Design the load-bearing half of a robot arm's longest link. It joins shoulder and elbow, whose parallel axes are 410 mm apart. Five a year.

Depths are from the plane of both joints.
- Actuators, one at each end: 74.96 mm across, seated from 2 to 23 mm deep, six radial M3 threads at 7 mm.
- Cover rings: 86 mm across, 12 mm to each side of the joint plane, sprung on from outside.
- Lid: closes the link from 18 mm deep on, glued. It is 86 mm wide at the axes and 52 in the middle. Its rim is 1.6 mm thick, round a recess 3.2 mm deep. A flat cable runs inside it.

The shoulder puts in 28 N m, 42 at peak. The two axes must stay parallel whatever the glue does. Every gram loads the shoulder.

Parallel axes decide the layout: both 75 mm seats are bored in this one piece, and the lid only closes the section. It is milled from 6061 plate from both faces, and the screw holes are then drilled from the sides. Aluminium gives the stiffness, and no mould is needed.

Each seat is a ring with a wall of 3.9 mm. Four countersunk M3 holes per seat are used, because the shank hides the other two places. At peak each screw takes 42 / 0.0375 / 4 = 280 N.

Between the seats the shank narrows to 52 mm, like the lid. It is pocketed to a 1.6 mm face, with flanks 3.4 mm thick at the seam, where bending needs the metal.

A lip 3 mm high and 1.2 mm thick stands up inside the lid's rim. It locates the lid and leaves 0.1 mm for glue. Round each neck the shank is cut back to 44.7 mm radius, so a 3 mm cutter gets in and the cover ring has room. The outside is painted, and the seats stay bare.

CAD program (CadQuery, mm):

```python
"""Upper arm."""

import math
import cadquery as cq

CLEAR = {2: 2.4, 2.5: 2.9, 3: 3.4, 4: 4.5, 5: 5.5, 6: 6.6, 8: 9.0}  # ISO 273, medium
SINK_D = 6.72
UPPER_ARM = 410
SHELL_WALL = 1.6
SEAT_LEAD = 0.5
NECK_ROOT = 0.5
RING_ROOM = 1.7  # between a cover ring and the shank beside it, for a 3 mm cutter
HORN_RELIEF = (50.2, 16, 62)  # takes off the shank's thin horns beside a ring: radius and width of the cut, and the angle where it ends
HEAD_ROOM = 1.5  # under a seat, for the heads of the torque flange's screws
SHELL_SCREWS, BARREL_SCREWS = 6, 4  # beside a barrel the shank hides two of the six places
WIDEST = 17
UPPER_ARM_ROWS = [(0, 43, 6, 34.5, WIDEST, 0.92, 0.9), (45, 39, 7, 34.5, WIDEST, 0.9, 0.85), (125, 29, 7, 33, WIDEST, 0.74, 0.68), (205, 26, 7, 32, WIDEST, 0.68, 0.64),
                  (285, 29, 7, 33, WIDEST, 0.74, 0.68), (365, 39, 7, 34.5, WIDEST, 0.9, 0.85), (UPPER_ARM, 43, 6, 34.5, WIDEST, 0.92, 0.9)]
SEAM_Z, LID_LEAF, LIP_T, LIP_H, GLUE_LINE, POCKET_LAND = WIDEST + 1, 1.6, 1.2, 3, 0.1, 0.5
SECTIONS, POCKET = 15, (78, UPPER_ARM - 78)
D, NECK, RING_D, RING_W, MOUTH, SCREW_Z, SEAT_Z = 75, 82.8, 86, 24, 2, 7, 24  # shell seat and cover ring
NECK_STEP = RING_W / 2 + 0.3  # where a shell's skin begins, beside the cover ring
RING_GROOVE_R = RING_D / 2 + RING_ROOM
LIP_OUT, LIP_IN = LID_LEAF + GLUE_LINE, LID_LEAF + GLUE_LINE + LIP_T  # from the skin


def polar(radius, angle):
    return radius * math.cos(math.radians(angle)), radius * math.sin(math.radians(angle))


def link_quarters(row):
    """The four curves of a link's section, from its far side round to its far side."""
    x, w, near, far, mid, *full = row
    def quarter(side, z, k):
        return [(x, 0, z), (x, side * w * k, z), (x, side * w, mid + (z - mid) * k), (x, side * w, mid)]
    poles = [quarter(1, far, full[0]), quarter(1, near, full[1])[::-1], quarter(-1, near, full[1]), quarter(-1, far, full[0])[::-1]]
    return [cq.Edge.makeBezier([cq.Vector(*p) for p in points]) for points in poles]


def row_at(rows, x):
    """The section at x, on curves that pass through the rows, never overshoot them and end level."""
    rates = [[(v - u) / (b[0] - a[0]) for u, v in zip(a, b)] for a, b in zip(rows, rows[1:])]
    level = [1] + [0] * 6
    slopes = [level, *([2 * p * q / (p + q) if p * q > 0 else 0 for p, q in zip(a, b)] for a, b in zip(rates, rates[1:])), level]
    k = max(min(sum(r[0] <= x for r in rows) - 1, len(rows) - 2), 0)
    h = rows[k + 1][0] - rows[k][0]
    t = (x - rows[k][0]) / h
    return [(1 + 2 * t) * (1 - t) ** 2 * a + t * (1 - t) ** 2 * h * p + t * t * (3 - 2 * t) * b + t * t * (t - 1) * h * q
            for a, b, p, q in zip(rows[k], rows[k + 1], slopes[k], slopes[k + 1])]


def inset_row(rows, x, wall):
    """The section at x, one wall further in, square to the skin."""
    row, before, after = (row_at(rows, min(max(v, rows[0][0]), rows[-1][0])) for v in (x, x - 2, x + 2))
    w, near, far = (wall * math.hypot(1, (after[i] - before[i]) / (after[0] - before[0])) for i in (1, 2, 3))
    return [x, row[1] - w, row[2] + near, row[3] - far, *row[4:]]


def barrelled(sections):
    """One loft along x, closed by half a barrel at both ends."""
    loft = cq.Solid.makeLoft([cq.Wire.assembleEdges(link_quarters(row)) for row in sections])
    solid = cq.Workplane(obj=loft)
    for row, way in ((sections[0], 1), (sections[-1], -1)):
        x, _, near, far = row[:4]
        axis = cq.Edge.makeLine(cq.Vector(x, 0, near), cq.Vector(x, 0, far))
        half = cq.Face.makeFromWires(cq.Wire.assembleEdges([*link_quarters(row)[:2], axis]))
        barrel = cq.Solid.revolve(half, 180, cq.Vector(x, 0, 0), cq.Vector(x, 0, way))
        solid = solid.union(cq.Workplane(obj=barrel))
    return solid


def stations(start, end, count):
    return [start + (end - start) * k / (count - 1) for k in range(count)]


def skin_sections():
    return [row_at(UPPER_ARM_ROWS, x) for x in stations(0, UPPER_ARM, SECTIONS)]


def pocket_sections():
    """The hollow in a body's shank follows the skin, and ends inside the lip."""
    def section(x):
        _, _, near, far, _, *full = inset_row(UPPER_ARM_ROWS, x, SHELL_WALL)
        return x, inset_row(UPPER_ARM_ROWS, x, LIP_IN + POCKET_LAND)[1], near, far, SEAM_Z + 1, *full
    return [section(x) for x in stations(*POCKET, 11)]


def seam_outline(inset):
    """The link's outline on the seam, so far inside the skin."""
    left, right = ([(x, way * inset_row(UPPER_ARM_ROWS, x, inset)[1]) for x in stations(0, UPPER_ARM, 19)] for way in (1, -1))
    return (
        cq.Workplane("XY", origin=(0, 0, SEAM_Z))
        .moveTo(*right[0])
        .spline(right[1:], includeCurrent=True)
        .threePointArc((UPPER_ARM + left[-1][1], 0), left[-1])
        .spline(left[-2::-1], includeCurrent=True)
        .threePointArc((-left[0][1], 0), right[0])
        .close()
    )


def far_end(tool):
    """The same piece at the arm's other end."""
    return tool.rotate((UPPER_ARM / 2, 0, 0), (UPPER_ARM / 2, 0, 1), 180)


def neck():
    """The sleeve that takes an actuator's half, before it is bored."""
    r, step = NECK / 2, NECK_STEP
    return (
        cq.Workplane("XZ")
        .moveTo(0, MOUTH)
        .lineTo(r, MOUTH)
        .lineTo(r, step - NECK_ROOT)
        .tangentArcPoint((NECK_ROOT, NECK_ROOT))
        .lineTo(r + 0.7, step)
        .lineTo(r + 0.7, step + 0.7)
        .lineTo(0, step + 0.7)
        .close()
        .revolve(360, (0, 0), (0, 1))
    )


def seat(depth):
    """Bore and lead-in of a neck."""
    r = D / 2
    return (
        cq.Workplane("XZ")
        .polyline([(0, 0), (r + SEAT_LEAD, 0), (r + SEAT_LEAD, MOUTH), (r, MOUTH + SEAT_LEAD), (r, depth), (0, depth)])
        .close()
        .revolve(360, (0, 0), (0, 1))
    )


def countersinks():
    """Countersunk screws round an actuator's half, on the side away from the shank."""
    sink = [(0, 1), (SINK_D / 2 + 1, 1), (CLEAR[3] / 2, (CLEAR[3] - SINK_D) / 2), (CLEAR[3] / 2, -5), (0, -5)]
    tool = (
        cq.Workplane("XZ", origin=(0, 0, SCREW_Z))
        .polyline([(NECK / 2 - 0.2 + out, r) for r, out in sink])
        .close()
        .revolve(360, (0, 0), (1, 0))
    )
    return [tool.rotate((0, 0, 0), (0, 0, 1), 90 + 360 * k / SHELL_SCREWS) for k in range(BARREL_SCREWS)]


body = barrelled(skin_sections())
ring_grooves = (
    cq.Workplane("XY", origin=(0, 0, NECK_STEP))
    .pushPoints([(0, 0), (UPPER_ARM, 0)])
    .circle(RING_GROOVE_R)
    .extrude(-30)
)
body = body.cut(ring_grooves)

r, width, end = HORN_RELIEF
inner, outer = r - width / 2, r + width / 2
horns = (
    cq.Workplane("XY")
    .moveTo(*polar(outer, end))
    .threePointArc((-outer, 0), polar(outer, -end))
    .tangentArcPoint(polar(inner, -end), relative=False)
    .threePointArc((-inner, 0), polar(inner, end))
    .tangentArcPoint(polar(outer, end), relative=False)
    .close()
    .extrude(NECK_STEP)
)
body = body.cut(horns).cut(far_end(horns))

# All that lies over the seam
lid_space = (
    cq.Workplane("XY")
    .box(2 * UPPER_ARM, 2 * RING_D, RING_D, centered=(True, True, False))
    .translate((UPPER_ARM / 2, 0, SEAM_Z))
)
body = body.cut(lid_space).cut(barrelled(pocket_sections()))

lip = seam_outline(LIP_OUT).extrude(LIP_H).cut(seam_outline(LIP_IN).extrude(LIP_H))
body = body.union(lip)

body = body.union(neck()).union(far_end(neck()))
for tool in (seat(SEAT_Z + HEAD_ROOM), *countersinks()):
    body = body.cut(tool).cut(far_end(tool))

result = body
```
